The dust bin of a robot vacuum cleaner has a hinged lid, and air that leaks in under it would bypass the suction at the floor. The bin's rim is a rectangle of 154 x 86 mm outside with 5 mm corners, its wall is 1.5 mm thick, and the flat underside of the shut lid stands 1.0 mm above it, held by two light catches that a thumb must still close. The fan draws up to 2 kPa below the room's pressure inside; the owner opens the lid after most runs, and 100,000 seals are needed a year.

Two light catches can't squeeze solid rubber round 470 mm of rim, so the seal is soft foam. It is die-cut in one piece, without a joint that could leak, and stuck to the lid, where emptied dust doesn't scrape over it.

The foam is 1.5 mm thick in a gap of 1.0 mm, so the rim presses in by a third. That leaves room for a lid that is slightly bowed. The suction helps: 2 kPa on 151 x 83 mm pulls the lid down with 25 N.

The frame is 3.2 mm wide. Its outer edge lies 0.3 mm inside the rim's, so no foam sticks out or catches. The rest reaches 2 mm past the wall's inner face, which gives the adhesive more width and allows for a lid that shuts a little off centre.

The model, in CadQuery:

```python
"""Lid seal."""

import cadquery as cq

BIN_X = 77
BIN_Y = (-138, -52)


def bin_plan(more=0.0):
    return (
        cq.Sketch()
        .rect(2 * (BIN_X + more), BIN_Y[1] - BIN_Y[0] + 2 * more)
        .vertices()
        .fillet(max(5 + more, 1))
        .reset()
    )


plane = cq.Workplane("XY", origin=(0, (BIN_Y[0] + BIN_Y[1]) / 2, 0))

opening = plane.placeSketch(bin_plan(-3.5)).extrude(1.5, combine=False)
seal = plane.placeSketch(bin_plan(-0.3)).extrude(1.5, combine=False).cut(opening)

result = seal
```
